- Upright mounting plate for the mains switchgear of a process machine, fitted with its gear on the bench and then hung in the cabinet. Make 60 a year.
- Datum: the plate's middle, seen from the gear side; x to the right, y up, in mm.
- It hangs on two rails with 40 mm high faces, centred at y = ±233.5. M5 threads lie at x = ±210.
- All gear is held by M4 screws from the front:
  - wiring ducts: x = −192 and 148 at y = −190, 0 and 190; upright duct (210, ±170)
  - device rail: (−204, 95), (160, 95)
  - terminal rail: (−222, −95), (−78, −95)
  - mains filter: (3, −143), (3, −47)
  - inverter: (103, −154), (103, −36)
- A hose support behind the plate brings its own M4 thread at (175, 29.5).
- Room: an upright at x = −295; hoses beyond x = 248.
- Load: 5 kg of gear.

Every unit is screwed or clipped on from the front and the load is small, so a flat sheet is enough. I cut it by laser from 2 mm galvanised steel, 480 × 497 mm, with no folds. The zinc saves painting a part that sits inside a cabinet.

The height follows the rails: the plate runs 15 mm past each rail's centreline and stops 5 mm inside its outer edge. Four 5.5 mm holes take the M5 screws. Plate and gear weigh about 3.7 + 5 = 8.7 kg, so each screw carries 8.7 × 9.81/4 = 21 N.

A 2 mm sheet holds only about three turns of an M4 thread. The sixteen gear positions are therefore 5.4 mm holes for pressed-in M4 clinch nuts, and a unit can be changed later without reaching behind the plate. The hose support has its own thread, so its place is a plain 4.5 mm hole.

One laser program cuts all the holes in one setting, which keeps the units in line.

CAD program (build123d, mm):

```python
"""Power plate."""

from build123d import *

CLEAR = {3: 3.4, 4: 4.5, 5: 5.5, 6: 6.6, 8: 9}  # clearance holes
CLINCH_HOLE = {3: 4.2, 4: 5.4, 5: 6.4, 6: 8.7}
PLATE = 2
MID_Z = 285
END_Z = 752
BED_SCREW_YS = (-210, 0, 210)
EPLATE_X, EPLATE_W, EPLATE_Z, EPLATE_H = 345, 480, (MID_Z + END_Z) / 2, END_Z - MID_Z + 30
EPLATE_ROWS = [[(x, z - EPLATE_Z) for x in BED_SCREW_YS[::2]] for z in (MID_Z, END_Z)]  # over the M5 threads in the two rails
DUCT_YS = (-190, 0, 190)
DUCTS = [(-22, y, 0) for y in DUCT_YS] + [(210, 0, 90)]  # x, y, turn
DUCT_SCREW = 170
DIN_L = 380
DIN_SHORT = 160
DIN_AT = (-22, 95)
TERMINALS_AT = (-150, -95)
FILTER_AT, FILTER_HOLES = (3, -95), 96
INVERTER_AT, INVERTER_HOLES = (103, -95), 118
HOSE_BAR_Z = 560
HOSE_BAR_SCREW = (170, -12)
BOARD_AT = (-22, -95)
BOARD_HOLES = [(x, y) for x in (-131, -42, 42, 131) for y in (-25, 25)]
X, Y, Z = Vector(1, 0, 0), Vector(0, 1, 0), Vector(0, 0, 1)
UP = (Align.CENTER, Align.CENTER, Align.MIN)
CUT = Mode.SUBTRACT
BOTH = (-1, 1)


def at(point, out=Z, across=None):
    """A place whose z points along out. On an upright face its y points up."""
    out = Vector(out).normalized()
    if across is None:
        across = X if abs(out.Z) > 0.999 else Z.cross(out)
    return Plane(Vector(point), Vector(across), out).location


def bosses(points, way, d, long, mode=Mode.ADD):
    with Locations(*[at(p, way) for p in points]):
        Cylinder(d / 2, long, align=UP, mode=mode)


def holes(points, way, d, deep):
    bosses(points, way, d, deep, CUT)


def prism(sketch, axis, ends, mode=Mode.ADD):
    """Extrudes a sketch between two coordinates: along "x" it lies in y, z; along "y" in x, z; along "z" in x, y."""
    plane, way = {"x": (Plane.YZ, X), "y": (Plane.XZ, Y), "z": (Plane.XY, Z)}[axis]
    extrude(Pos(way * min(ends)) * (plane * sketch), amount=abs(ends[1] - ends[0]), dir=way, mode=mode)


def rounded(wide, high, radius, middle=(0, 0)):
    with BuildSketch() as sketch:
        with Locations(middle):
            RectangleRounded(wide, high, radius)
    return sketch.sketch


DUCT_SCREWS = [(x, y + k * DUCT_SCREW) if turn else (x + k * DUCT_SCREW, y) for x, y, turn in DUCTS for k in BOTH]
DIN_SCREWS, TERMINAL_SCREWS = ([(x + k * (long / 2 - 8), y) for k in BOTH] for (x, y), long in ((DIN_AT, DIN_L), (TERMINALS_AT, DIN_SHORT)))
UNIT_SCREWS = [(x, y + k * apart / 2) for (x, y), apart in ((FILTER_AT, FILTER_HOLES), (INVERTER_AT, INVERTER_HOLES)) for k in BOTH]
POWER_BAR_SCREW, CONTROL_BAR_SCREW = ([(i * (EPLATE_X - HOSE_BAR_SCREW[0]), HOSE_BAR_Z + HOSE_BAR_SCREW[1] - EPLATE_Z)] for i in (1, -1))
BOARD_POSTS = [(BOARD_AT[0] + x, BOARD_AT[1] + y) for x, y in BOARD_HOLES]
PLATE_NUTS = {  # the clinch nuts of each size
    "Power plate": {4: DUCT_SCREWS + DIN_SCREWS + TERMINAL_SCREWS + UNIT_SCREWS},
    "Control plate": {4: DUCT_SCREWS + DIN_SCREWS, 3: BOARD_POSTS},
}
nuts = PLATE_NUTS["Power plate"]
bar_screw = POWER_BAR_SCREW

with BuildPart() as plate:
    prism(rounded(EPLATE_W, EPLATE_H, 5), "z", (-PLATE, 0))
    holes(sum(EPLATE_ROWS, []), -Z, CLEAR[5], PLATE)
    holes(bar_screw, -Z, CLEAR[4], PLATE)
    for d, points in nuts.items():
        holes(points, -Z, CLINCH_HOLE[d], PLATE)

result = plate.part
```
